- Lower deck of a 1.75 kg camera quadcopter. It closes the underside of four arm roots and carries the camera cage.
- Datum: x from the centre plane, y aft; the flight controller is centred at (0, -10).
- Arm roots lie on top. Their M3 screws come up through the deck at (±35.5, -40.5), (±6.5, -38), (±15.5, -63), (±35.5, 37.5), (±6, 15) and (±14, 25).
- Flight controller: M3 on 30.5 and 20 mm squares.
- Cage: M3 at (±15.5, -100). Ahead of y -107.5 its two rings reach down beside the deck, 26 mm apart.
- Side covers: 2.2 mm tapping screws at (±14, -84).
- Worst load: 36 N up at a motor, 132 mm beyond an arm's outer screw; the inner screw is 37 mm further in.
- Scrapes on grass and grit.
- 1,500 a year.

Everything this deck meets is flat and located by holes, so I rout it from 3 mm phenolic laminate, which also insulates under the electronics. The arm levers about its outer screw and pushes its inner end down with 36 x 132 / 37 = 128 N. Under one 5.7 mm screw head round a 3.2 hole that is 128 / 17.5 = 7 MPa, which the laminate bears easily.

The outline follows the screws. Four wings reach out to about x 46 to back the outer arm screws, and the waist between them draws in to 19.5. The nose narrows to 25.4 mm, so it slips between the cage rings with 0.3 to spare each side. M3 holes are 3.2 and the tapping screws' holes 2.4. Both controller patterns are drilled, so the buyer can use either. Two six-sided windows on the centre line save mass where no screw needs the material. All their corners are rounded for the cutter.

The part in build123d (millimetres):

```python
"""Bottom plate."""

from build123d import *

PLATE_T = 3
M3_CLEAR = 3.2
TAPPING_CLEAR = 2.4
STACK_Y = -10
STACK_SQUARE = 30.5
SMALL_STACK = 20
FRONT_NUTS = [(35.5, -40.5), (6.5, -38)]  # the inner one
REAR_NUTS = [(35.5, 37.5), (6, 15)]  # the inner one
FRONT_POST = (15.5, -63)
MID_POST = (14, 25)
CAGE_FOOT_SCREW = (15.5, -100)
NOSE_SCREW = (14, -84)
BOTTOM = [(7, -120.5, 3), (12.7, -124.5, 1), (12.7, -106, 1.3), (18.7, -106, 1), (18.7, -82, 10), (17.5, -72, 10), (19.5, -62, 5), (22, -47, 5), (39, -46, 3),
          (46, -37.5, 2), (19.5, -29, 4), (19.5, 3, 4), (46.5, 35.5, 2), (39, 46.5, 2), (21, 31, 6), (8, 31, 4), (4, 25, 3)]
BOTTOM_WINDOWS = [[(4, -90, 2), (8, -82, 2), (4, -74, 2)], [(3, -20, 2), (8, -10, 2), (3, 0, 2)]]


def both(points):
    """Places on the left side and their twins on the right."""
    return [(side * x, y) for x, y in points for side in (1, -1)]


def whole(half):
    """A symmetric outline from its left half."""
    return half + [(-x, y, r) for x, y, r in half[::-1] if x]


def square(y, side):
    return both([(side / 2, y - side / 2), (side / 2, y + side / 2)])


def outline(corners, plane=Plane.XY):
    """A face through corners (u, v) or (u, v, radius)."""
    points = [c[:2] for c in corners]
    if sum(a[0] * b[1] - a[1] * b[0] for a, b in zip(points, points[1:] + points[:1])) < 0:
        points.reverse()
    with BuildSketch(plane) as sketch:
        Polygon(*points, align=None)
        for u, v, radius in (c for c in corners if c[2:] and c[2]):
            fillet(sketch.vertices().sort_by_distance((u, v, 0))[0], radius)
    return sketch.sketch


STACK_HOLES = square(STACK_Y, STACK_SQUARE)
NUT_HOLES = both(FRONT_NUTS + REAR_NUTS)
ARM_POSTS = both([FRONT_POST, MID_POST])


def plate(half, windows, holes, thickness):
    with BuildPart() as part:
        with BuildSketch():
            add(outline(whole(half)))
            for window in windows:
                add(outline(whole(window)), mode=Mode.SUBTRACT)
            for places, d in holes:
                with Locations(*places):
                    Circle(d / 2, mode=Mode.SUBTRACT)
        extrude(amount=thickness)
    return part.part


stacks = STACK_HOLES + square(STACK_Y, SMALL_STACK)

result = plate(BOTTOM, BOTTOM_WINDOWS, [(NUT_HOLES + ARM_POSTS + both([CAGE_FOOT_SCREW]) + stacks, M3_CLEAR), (both([NOSE_SCREW]), TAPPING_CLEAR)], PLATE_T)
```
